This link carries a robot's elbow from its shoulder drive. Datum: the shoulder axis, and the plane of both reducers' output faces; the link lies mainly outside that plane.

The shoulder output is a 128 mm pilot, 8 mm long, with eight M10 threads on 100 mm. The elbow output, 600 mm up, is an 88 mm pilot, 7 mm long, with eight M8 on 66. Behind the pilots stand the reducers' fixed cases, 190 and 133 mm wide from 28 mm inboard. Both outputs have a 28 mm bore open to the grease, which must not leak. Peak torques are 1,020 and 600 N m, and the base's drive adds 980 N m sideways.

The link must also strike end stops 2 to 3° past its travel. Shoulder: 90° back and 160° forward; 45 mm buffers at radius 119, 28.5 mm inboard, faces 114° back and 184° forward of upright. Elbow: buffers of 30 mm at radius 83, 21 mm inboard; from the line to the shoulder their faces stand 88° forward and 193° backward, and travel 70° and 175° toward the link.

With the link upright and the forearm level, a gauge with two pins sets each joint's zero. Its 3 mm holes in the neighbours are level with the axes: 96 mm ahead of the shoulder axis and 71 inboard, and 68 mm behind the elbow axis and 72 inboard.

A 22 mm cable bundle runs along it. Keep it light. 1,500 a year.

A closed hollow section resists bending and twist at least weight, so the link is sand-cast in A356 round a core, with walls of about 8 mm. It is 200 mm wide at the shoulder and 96 at mid-length. The foundry heat-treats it to T6: I estimate 116 MPa beside the cable openings under the sideways peak, still to be tested, and untreated metal yields at about 85.

The hubs are 28 and 26 mm thick and drive by friction. Eight M10 at about 36.5 kN, with 0.12 friction at 50 mm, hold 1,750 N m; eight M8 at 23 kN hold 730. Each hub takes 4 mm of its pilot, which leaves 4 and 3 mm to the fixed cases. An O-ring under each output face and a cap pressed into each hub keep the grease in.

Two long openings in the outer face let the cables run inside. Three 32 mm holes opposite support the core and are capped later. Cast lugs reach 35 mm inboard, spanning ±21° at the shoulder and ±15° at the elbow, so they meet the buffers just past the travel. Both hub faces are machined in one set-up, which keeps the axes parallel.

The model, in build123d:

```python
"""Upper arm. X is forward, Y inboard and Z up. The shoulder axis (J2) is the Y axis, the elbow axis (J3) is at z = 600, and the reducers' output faces are at y = -104."""

import functools
import math
from bisect import bisect
from collections import namedtuple
from itertools import accumulate
from build123d import *

def level(z, x=0, y=0):
    """A face with u = X and v = Y that looks up."""
    return Plane((x, y, z), (1, 0, 0), (0, 0, 1))


def side(y, x=0, z=0):
    """A face with u = X and v = Z that looks to the right."""
    return Plane((x, y, z), (1, 0, 0), (0, -1, 0))


def cross(x, y=0, z=0):
    """A face with u = Y and v = Z that looks forward."""
    return Plane((x, y, z), (0, 1, 0), (1, 0, 0))


def at_spot(face, spot):
    return Plane(face.from_local_coords(spot), face.x_dir, face.z_dir)


def on(face, way=1, turn=0):
    """The place of a piece that stands on a face."""
    return face.location * Rot(0, 0, turn) * Rot(90 - 90 * way, 0, 0)


def polar(radius, angle, centre=(0, 0)):
    return centre[0] + radius * math.cos(math.radians(angle)), centre[1] + radius * math.sin(math.radians(angle))


def bolt_circle(diameter, count, start=0):
    return [polar(diameter / 2, start + 360 * k / count) for k in range(count)]


def oblong(u0, u1, v0, v1, radius=0):
    return [(u0, v0, radius), (u1, v0, radius), (u1, v1, radius), (u0, v1, radius)]


Holes = namedtuple("Holes", "face way spots d depth kind pitch", defaults=[None])  # through, flat, ream, ream fully, tap, tap through
Seat = namedtuple("Seat", "face way steps cored", defaults=[0])  # steps: (diameter, depth), and "fit" if finely bored
Spigot = namedtuple("Spigot", "face way steps cast")  # steps: (diameter, depth) from the end of a cast boss
Facing = namedtuple("Facing", "face way outline free", defaults=[True])  # free: nothing stands beside it
Pocket = namedtuple("Pocket", "face way outline depth")
Reducer = namedtuple("Reducer", "outside flange spigot neck bore output face hollow")
PITCH = {3: 0.5, 4: 0.7, 5: 0.8, 6: 1, 8: 1.25, 10: 1.5, 12: 1.75, 16: 2}
CLEARANCE = {3: 3.4, 4: 4.5, 5: 5.5, 6: 6.6, 8: 9, 10: 11, 12: 13.5, 16: 18}
CAP_HEAD = {3: (5.5, 2.5), 4: (7, 3), 5: (8.5, 4), 6: (10, 5), 8: (13, 6), 10: (16, 8), 12: (18, 10), 16: (24, 14)}  # ISO 4762: head, key


class Screws(namedtuple("Screws", "d length grip face way spots button", defaults=[False])):
    """A pattern of screws. Their thread begins at face, and their heads bear grip away from it."""

    def tapped(self, face=None, way=None, through=0):
        depth = through or math.ceil(self.length - self.grip + 1.5 * PITCH[self.d])
        return Holes(face or self.face, way or self.way, self.spots, self.d, depth, "tap through" if through else "tap")

    def clear(self, face=None, way=None):
        face, way = face or self.face, way or self.way
        return Holes(face.offset(way * self.grip), way, self.spots, CLEARANCE[self.d], self.grip, "through")

    def sunk(self, depth, face=None, way=None):
        face, way = face or self.face, way or self.way
        return Holes(face.offset(way * (self.grip + depth)), way, self.spots, math.floor(CAP_HEAD[self.d][0] + 1), depth, "flat")

    def cut(self):
        return [(*spot, CLEARANCE[self.d]) for spot in self.spots]

    def places(self):
        return [self.face.location * on(level(self.way * self.grip, *spot), self.way) for spot in self.spots]


ARM_LENGTH = 600
STOCK = 2.5  # on the cast faces that are machined
LEAD_IN = 0.5
CENTRE = [(0, 0)]
J2_REDUCER = Reducer(outside=190, flange=30, spigot=160, neck=50, bore=148, output=128, face=58, hollow=28)
J3_REDUCER = Reducer(outside=133, flange=22, spigot=112, neck=43, bore=104, output=88, face=50, hollow=28)
OUTPUT_PILOT = 4
CORD = 2  # of the O-rings
CORD_GROOVE = (2.7, 1.5)  # wide, deep
OUTPUT_RINGS = {"J1": 62, "J2": 78, "J3": 48}


def swung(outline, angle, centre=(0, 0)):
    """The outline turned about its origin, and moved to centre."""
    return [(*polar(v, angle + 90, polar(u, angle, centre)), *radius) for u, v, *radius in outline]


def sector(near, far, half):
    """The outline of a piece of a ring that reaches half degrees to each side of the u axis."""
    wide = math.cos(math.radians(half))
    return [(*polar(near, -half), 2), (*polar(far, -half), 2), (far / wide, 0, far - 16), (*polar(far, half), 2), (*polar(near, half), 2), (near / wide, 0, near - 16)]


def zero_hole(face, way=1):
    """One of a pair that stands in line across a joint at its zero, and takes the two pins of the mastering gauge"""
    return Holes(face, way, CENTRE, 3, 4, "ream fully")


def ring_seat(bore, under=OUTPUT_PILOT):
    """The step of a seat in which a face O-ring lies."""
    return bore + 2 * CORD, under + CORD_GROOVE[1]


CLIP_SCREW = 12
HUB_FACE, ARM_INNER, ARM_PARTING, ARM_WALL = -100, -102, -114, 8
ARM_ROWS = [(0, 100, -146, 5), (30, 95, -146, 5), (75, 78, -148, 4), (117, 66, -157, 3), (163, 56, -173, 2.6), (217, 50, -183, 2.4),
            (300, 48, -185, 2.4), (400, 48, -179, 2.4), (450, 49, -168, 2.6), (490, 51, -157, 2.8), (550, 56, -144, 4), (ARM_LENGTH, 58, -142, 5)]
CORE_HOLES, CORE_HOLE_D, CAP_D = [(0, 175), (0, 315), (0, 455)], 32, 38
ARM_WINDOWS = [oblong(-15, 15, 128, 222, 14), oblong(-34, -4, 385, 470, 14)]
ARM_LUGS, LUG_FACE = [swung(sector(101, 131, 21), 90), swung(sector(70, 92, 15), 270, (0, ARM_LENGTH))], -69  # they strike the buffers
ARM_FIXTURE_HOLES = [(-72, 0), (72, 0), (-16, ARM_LENGTH - 50), (16, ARM_LENGTH - 50)]
J2_END_CAP, J3_END_CAP = (0, 75, 7), (0, 45, 7)
ARM_CLIP_FACE, ARM_CLIPS = -158, [(20, 100), (-22, 505)]
HUB_WASHER = {10: (10.5, 20, 2), 8: (8.4, 16, 1.6)}  # ISO 7089, hardened to 300 HV
J2_OUTPUT_SCREWS = Screws(10, 45, 28 + HUB_WASHER[10][2], side(HUB_FACE - OUTPUT_PILOT), 1, bolt_circle(100, 8, 22.5))
J3_OUTPUT_SCREWS = Screws(8, 40, 26 + HUB_WASHER[8][2], side(HUB_FACE - OUTPUT_PILOT, 0, ARM_LENGTH), 1, bolt_circle(66, 8, 22.5))
J2_HUB_HOLES, J3_HUB_HOLES = (s._replace(grip=s.grip - HUB_WASHER[s.d][2]).clear() for s in (J2_OUTPUT_SCREWS, J3_OUTPUT_SCREWS))
ARM_CUTS = [
    Facing(side(HUB_FACE), -1, 168, free=False), Seat(side(HUB_FACE), -1, [(J2_REDUCER.output, OUTPUT_PILOT, "fit"), ring_seat(OUTPUT_RINGS["J2"])], cored=70),
    Facing(side(HUB_FACE, 0, ARM_LENGTH), -1, 108, free=False),
    Seat(side(HUB_FACE, 0, ARM_LENGTH), -1, [(J3_REDUCER.output, OUTPUT_PILOT, "fit"), ring_seat(OUTPUT_RINGS["J3"])], cored=40),
    *(Seat(side(ARM_INNER + 1, *spot), -1, [(CAP_D + 1, 3), (CORE_HOLE_D, 12)], cored=26) for spot in CORE_HOLES),
    Seat(side(-150), 1, [(124, 18), (J2_END_CAP[1], 18 + J2_END_CAP[2], "fit")], cored=70), J2_HUB_HOLES,
    Seat(side(-146, 0, ARM_LENGTH), 1, [(86, 16), (J3_END_CAP[1], 16 + J3_END_CAP[2], "fit")], cored=38), J3_HUB_HOLES,
    Holes(side(ARM_CLIP_FACE), 1, ARM_CLIPS, 5, CLIP_SCREW, "tap"), Holes(side(HUB_FACE), -1, ARM_FIXTURE_HOLES, CLEARANCE[5], 48, "through")]
ARM_ZEROS = [zero_hole(cross(ARM_ROWS[0][1] + 0.5, ARM_PARTING)), zero_hole(cross(-ARM_ROWS[-1][1] - 0.5, ARM_PARTING, ARM_LENGTH), -1)]


def segments(outline):
    """The lines (start, end) and arcs (start, end, centre, counterclockwise) of an outline."""
    corners = []
    for k, corner in enumerate(outline):
        before, here, after = (Vector(*c[:2]) for c in (outline[k - 1], corner, outline[(k + 1) % len(outline)]))
        radius = corner[2] if len(corner) > 2 else 0
        back, ahead = (before - here).normalized(), (after - here).normalized()
        half = math.acos(max(-1, min(1, back.dot(ahead)))) / 2
        if radius > 0:
            run = radius / math.tan(half)
            corners.append((here + back * run, here + ahead * run, here + (back + ahead).normalized() * (radius / math.sin(half)), back.cross(ahead).Z < 0))
        else:
            corners.append((here, here))
    found = []
    for corner, following in zip(corners, corners[1:] + corners[:1]):
        found += [s for s in (corner, (corner[1], following[0])) if (s[1] - s[0]).length > 1e-6]
    return found


def inset(outline, by):
    """The outline drawn in all round."""
    if not isinstance(outline, list):
        return outline - 2 * by
    points = [Vector(*c[:2]) for c in outline]
    hand = math.copysign(1, sum(a.cross(b).Z for a, b in zip(points, points[1:] + points[:1])))
    drawn = []
    for k, corner in enumerate(outline):
        a, b = (points[k] - points[k - 1]).normalized(), (points[(k + 1) % len(points)] - points[k]).normalized()
        point = points[k] + Vector(-a.Y - b.Y, a.X + b.X) * (hand * by / (1 + a.dot(b)))
        radius = corner[2] if len(corner) > 2 else 0
        drawn.append((point.X, point.Y, radius and max(radius - by * math.copysign(1, hand * a.cross(b).Z), 0)))
    return drawn


def sketch(outline, face=Plane.XY):
    with BuildSketch(face) as drawn:
        if isinstance(outline, list):
            with BuildLine():
                for start, end, *arc in segments(outline):
                    if arc:
                        ThreePointArc(start, arc[0] + ((start + end) / 2 - arc[0]).normalized() * (start - arc[0]).length, end)
                    else:
                        Line(start, end)
            make_face()
        else:
            Circle(outline / 2)
    return drawn.sketch


def pad(outline, face, height, mode=Mode.ADD):
    extrude(sketch(outline, face), abs(height), dir=face.z_dir * math.copysign(1, height), mode=mode)


def blend(rows, mode=Mode.ADD, ruled=True):
    """A loft through (outline, face) rows."""
    loft([sketch(*row) for row in rows], ruled=ruled, mode=mode)


def drafted(outline, face, height, mode=Mode.ADD, angle=1.5):
    blend([(outline, face), (inset(outline, abs(height) * math.tan(math.radians(angle))), face.offset(height))], mode)


def turned(profile, face=Plane.XY, mode=Mode.ADD):
    section = Plane(face.origin, face.x_dir, -face.y_dir)
    revolve(sketch([(d / 2, z) for d, z in profile], section), Axis(face.origin, face.z_dir), mode=mode)


def drilled(holes):
    """The drill that opens these holes, and the depth of its full diameter."""
    pitch = holes.pitch or PITCH.get(holes.d)
    if holes.kind.startswith("tap"):
        return round(holes.d - pitch + 0.01, 1), holes.depth + 2 * pitch * (holes.kind == "tap")
    return (round(holes.d - 0.2, 1), holes.depth + (holes.kind == "ream")) if "ream" in holes.kind else (holes.d, holes.depth)


def cut_profile(cut):
    """What a round cut takes away, as (diameter, depth under its face)."""
    if isinstance(cut, Holes):
        drill, deep = drilled(cut)
        point = [(drill, cut.depth), (drill, deep), (0, deep + 0.3 * drill)] if cut.kind in ("tap", "ream", "ream fully") else [(0, cut.depth)]
        return [(0, 0), (cut.d, 0), (cut.d, cut.depth), *dict.fromkeys(point)]
    outside = isinstance(cut, Spigot)
    rim, top = cut.cast + 2 if outside else 0, 0
    profile = [(rim, 0)]
    for d, depth, *fit in cut.steps:
        profile += [(d + LEAD_IN * (-2 if outside else 2), top), (d, top + LEAD_IN)] if fit or outside else [(d, top)]
        profile.append((d, top := depth))
    return profile + [(rim, top)]


def machine(cuts):
    for cut in cuts:
        if isinstance(cut, Facing):
            pad(inset(cut.outline, -4 * cut.free), cut.face, cut.way * (STOCK + 2), Mode.SUBTRACT)
        elif isinstance(cut, Pocket):
            pad(cut.outline, cut.face, -cut.way * cut.depth, Mode.SUBTRACT)
        else:
            tool = make_round([(d, -cut.way * depth) for d, depth in cut_profile(cut)])
            add([at_spot(cut.face, spot).location * tool for spot in getattr(cut, "spots", CENTRE)], mode=Mode.SUBTRACT)


def make_round(profile, cuts=()):
    with BuildPart() as piece:
        turned(profile)
        machine(cuts)
    return piece.part


def arm_section(height, half, outer, fullness, inner, widest=ARM_PARTING):
    """The upper arm's D-shaped section. Both sides lean in from the parting line, for draft."""
    edges = []
    for depth, power in ((inner - widest, 6), (outer - widest, fullness)):
        lean = min(0.05 * abs(depth), 0.6 * half)
        fine = []
        for k in range(401):
            cos, rise = math.cos(k * math.pi / 400), math.sin(k * math.pi / 400) ** (2 / power) * (0 < k < 400)
            fine.append(Vector((half - lean * rise) * math.copysign(abs(cos) ** (2 / power), cos), widest + depth * rise, height))
        run = [0, *accumulate((b - a).length for a, b in zip(fine, fine[1:]))]
        spots = [(bisect(run, s := run[-1] * k / 12) - 1, s) for k in range(1, 12)]
        points = [fine[0], *(fine[i] + (fine[i + 1] - fine[i]) * ((s - run[i]) / (run[i + 1] - run[i])) for i, s in spots), fine[-1]]
        ways = [Vector(-lean, way * depth, 0).normalized() * min(run[-1] / 12, 1.5 * abs(depth)) for way in (1, -1)]
        edges.append(Edge.make_spline(points, ways, parameters=list(range(13)), scale=False))
    return Wire(edges)


def even(rows, count):
    """Rows at even steps, on curves that pass through the given ones and never overshoot them."""
    steps = [math.hypot(b[0] - a[0], b[1] - a[1]) for a, b in zip(rows, rows[1:])]
    rates = [[(v - u) / h for u, v in zip(a, b)] for a, b, h in zip(rows, rows[1:], steps)]
    slopes = [rates[0], *([2 * p * q / (p + q) if p * q > 0 else 0 for p, q in zip(a, b)] for a, b in zip(rates, rates[1:])), rates[-1]]
    spread = []
    for i in range(count):
        s, k = i * sum(steps) / (count - 1), 0
        while k < len(steps) - 1 and s > steps[k]:
            s, k = s - steps[k], k + 1
        t, h = s / steps[k], steps[k]
        spread.append([(1 + 2 * t) * (1 - t) ** 2 * a + t * (1 - t) ** 2 * h * p + t * t * (3 - 2 * t) * b + t * t * (t - 1) * h * q
                       for a, b, p, q in zip(rows[k], rows[k + 1], slopes[k], slopes[k + 1])])
    return spread


def hub_rows(row, way):
    """Rows that close the arm in a half circle beyond a joint."""
    height, radius, outer, fullness = row
    rows = []
    for f in (0.12, 0.2, 0.3, 0.4, 0.5, 0.6, 0.7, 0.8, 0.87, 0.93, 0.97, 0.99):
        thick = 1 - 1.3 * (1 - f) ** 4
        rows.append((height + way * radius * math.sqrt(1 - f * f), radius * f, ARM_PARTING + (outer - ARM_PARTING) * thick, fullness,
                     ARM_PARTING + (ARM_INNER - ARM_PARTING) * thick))
    return rows[::-way]


@functools.cache
def arm_body():
    rows = [*hub_rows(ARM_ROWS[0], -1), *((*row, ARM_INNER) for row in ARM_ROWS), *hub_rows(ARM_ROWS[-1], 1)]
    rise = HUB_FACE + STOCK - ARM_PARTING
    with BuildPart() as body:
        add(Solid.make_loft([arm_section(*row) for row in even(rows, 48)]))
        drafted(160, side(ARM_PARTING + 2), 2 - rise)
        drafted(100, side(ARM_PARTING + 2, 0, ARM_LENGTH), 2 - rise)
        for lug in ARM_LUGS:
            drafted(lug, side(ARM_INNER - 6), ARM_INNER - 6 - LUG_FACE)
        for spot in ARM_CLIPS:
            drafted(20, side(ARM_PARTING - 14, *spot), ARM_PARTING - 14 - ARM_CLIP_FACE, angle=3)
    return body.part


def arm_room():
    rows = [(height, half - ARM_WALL, outer + ARM_WALL, fullness, ARM_INNER - ARM_WALL, ARM_PARTING - 6) for height, half, outer, fullness in ARM_ROWS[3:10]]
    return Solid.make_loft([arm_section(*row) for row in even(rows, 16)])


def arm_openings():
    with BuildPart() as room:
        for spot in CORE_HOLES:
            drafted(27, side(ARM_PARTING - 2, *spot), -34)
        for window in ARM_WINDOWS:
            drafted(window, side(-132), 72, angle=1)
        for height, d in ((0, 70), (ARM_LENGTH, 40)):
            drafted(d, side(HUB_FACE + 15, 0, height), 75, angle=0.5)
    return room.part


with BuildPart() as piece:
    add(arm_body())
    add(arm_room(), mode=Mode.SUBTRACT)
    for opening in arm_openings().solids():
        add(opening, mode=Mode.SUBTRACT)
    machine(ARM_CUTS + ARM_ZEROS)

result = piece.part
```
